This is the lengthwise member of a welded cart chassis, one on each side, 400 a year. It joins a caster's head tube in front to the drive unit's plate behind.

Datum is the head tube's vertical axis. The head tube is 32 mm in diameter and 52 mm high, and the member's centreline meets it 25 mm above its foot. From 105 mm behind the axis to 545 mm behind, the member runs straight back, its centreline 28 mm inboard. A cross beam 50 mm wide, cut to fit, is welded on from 322 to 372 mm. Behind it the drive plate's outer face, 42 mm inboard, is welded alongside. A 6 mm bumper tab joins its inner underside from 31 to 71 mm.

In reverse the caster presses up with 290 N, 44 mm ahead of the axis; allow three times that for sills. The gear case's top lies 28 mm below the centreline. It is coated with the frame.

The member is a cantilever from the cross beam. 290 N at 322 + 44 = 366 mm gives 106 N·m, and 318 N·m over a sill.

A round tube suits the head tube and the bend. The drive plate lies 14 mm from the centreline, so a 28 mm tube just touches it for the weld, and clears the gear case by 14 mm. With a 3 mm wall its section modulus is 1,334 mm³. The stress is 80 MPa in steady running and about 240 MPa over a sill. S235 would just yield, so I choose S355.

One bend does it. With the knee 90 mm behind the axis, the front part toes out by atan(28 / 90) = 17°, with a radius of 84 mm, three diameters, which bends without wrinkling. The front end is notched with a 32 mm hole saw, so it fits the head tube closely for welding.

The tube is flat in one plane, so turned over it serves the other side.

The part in CadQuery (millimetres):

```python
"""Side tube. From the head tube, whose axis is z; turned over, it serves the other side."""

import math
import cadquery as cq

TUBE_D = 28
TUBE_WALL = 3
TUBE_X = 196
TUBE_KNEE_Y = 135
TUBE_END_Y = 590
TUBE_BEND_R = 84
STEM_X = 224
STEM_Y = 45
HEAD_D = 32

TUBE_TOE = math.atan2(STEM_X - TUBE_X, TUBE_KNEE_Y - STEM_Y)
TUBE_START = 9  # from the head tube's axis
TUBE_PATH = [(0, TUBE_START), (0, (TUBE_KNEE_Y - STEM_Y) / math.cos(TUBE_TOE))]
TUBE_PATH.append(((TUBE_END_Y - TUBE_KNEE_Y) * math.sin(TUBE_TOE), TUBE_PATH[1][1] + (TUBE_END_Y - TUBE_KNEE_Y) * math.cos(TUBE_TOE)))

knee_y = TUBE_PATH[1][1]
setback = TUBE_BEND_R * math.tan(TUBE_TOE / 2)  # from the knee to each end of the bend

path = (
    cq.Workplane("XY")
    .moveTo(*TUBE_PATH[0])
    .lineTo(0, knee_y - setback)
    .tangentArcPoint(
        (setback * math.sin(TUBE_TOE), knee_y + setback * math.cos(TUBE_TOE)),
        relative=False,
    )
    .lineTo(*TUBE_PATH[2])
    .wire()
)

tube = (
    cq.Workplane("XZ", origin=(0, TUBE_START, 0))
    .circle(TUBE_D / 2)
    .circle(TUBE_D / 2 - TUBE_WALL)
    .sweep(path)
)
head = cq.Workplane("XY").circle(HEAD_D / 2).extrude(TUBE_D, both=True)

result = tube.cut(head)
```
